At each corner of a cabinet machine of up to 650 kg, a post carries the deck on a foot plate; 160 are needed a year, for a dry workshop. Measured up from the foot plate, the deck's underside lies at 561 mm, rails 50 mm square meet one inner side with their middles at 13, 348 and 536 and the other at 25 and 536, and M5 screws for cover panels enter the flank at 13 and 340 and, on the rear posts, the back at 13, 340 and 536. If the machine rocks on two feet a post bears 3200 N, from a levelling foot 13.5 mm inboard of its axis, and a pad 40 wide and 190 high, centred 458 up on the flank, adds up to 560 N from a side wing (two thirds of an estimated 85 kg), acting 200 mm out.

Five rails, a plate, a pad and the deck meet this post, so it is S235 square tube, sawn to 561 mm and welded. At 50 x 50 x 3 it is as wide as the rails, which then butt against it without shaping. Its sides are flat over only 41 mm, so the weld must fill the gap, up to 4.5 mm, that the round corners leave at each rail's side walls. 3200 N on about 510 mm², the section left at the holes, is 6 MPa, and the foot's offset adds 3200 N x 13.5 mm = 43 N·m, or another 6 MPa. The wing's load acts 225 mm from the post's axis and adds 560 N x 225 mm = 126 N·m, or 18 MPa on 7200 mm³, even if one section took all of it. Together that is 30 MPa, and the steel yields at 235.

An M5 thread would have under four turns in the 3 mm wall, so the screws get rivet nuts in 7 mm holes. Both outer walls have the same three, at 13, 340 and 536 mm. One post can thus be turned to fit any corner, though some holes stay empty and the flank's top one disappears under the pad. A 3 mm vent in an inner wall lets the air out during welding.

The part in CadQuery (millimetres):

```python
"""Base post."""

import cadquery as cq

RIVET_NUT_D = 7
DECK_Z, DECK_T = 624, 16
TUBE, TUBE_WALL, TUBE_VENT, TUBE_CORNER = 50, 3, 3, 1.5  # the corner's radius is in walls
FRAME_Z = 35
FOOT_PLATE_T = 12
POST_Z = FRAME_Z + FOOT_PLATE_T
RAIL_ZS = (FRAME_Z + TUBE / 2, 395, DECK_Z - DECK_T - TUBE / 2)
KEYHOLE_DROP = 8
BASE_NUT_ZS = (RAIL_ZS[0], RAIL_ZS[1] - KEYHOLE_DROP, RAIL_ZS[2])


def square_tube(side, wall, length):
    """With a vent at half its length, for the welding."""
    bore = (
        cq.Workplane("XY")
        .rect(side - 2 * wall, side - 2 * wall)
        .extrude(length)
        .edges("|Z")
        .fillet((TUBE_CORNER - 1) * wall)
    )
    return (
        cq.Workplane("XY")
        .rect(side, side)
        .extrude(length)
        .edges("|Z")
        .fillet(TUBE_CORNER * wall)
        .cut(bore)
        .copyWorkplane(cq.Workplane("XZ", origin=(0, -side / 2, 0)))
        .pushPoints([(0, length / 2)])
        .circle(TUBE_VENT / 2)
        .cutBlind(-wall)
    )


nut_points = [(0, z - POST_Z) for z in BASE_NUT_ZS]

result = (
    square_tube(TUBE, TUBE_WALL, DECK_Z - DECK_T - POST_Z)
    .copyWorkplane(cq.Workplane("YZ", origin=(TUBE / 2, 0, 0)))
    .pushPoints(nut_points)
    .circle(RIVET_NUT_D / 2)
    .cutBlind(-TUBE_WALL)
    .copyWorkplane(cq.Workplane("XZ", origin=(0, TUBE / 2, 0)))
    .pushPoints(nut_points)
    .circle(RIVET_NUT_D / 2)
    .cutBlind(TUBE_WALL)
)
```
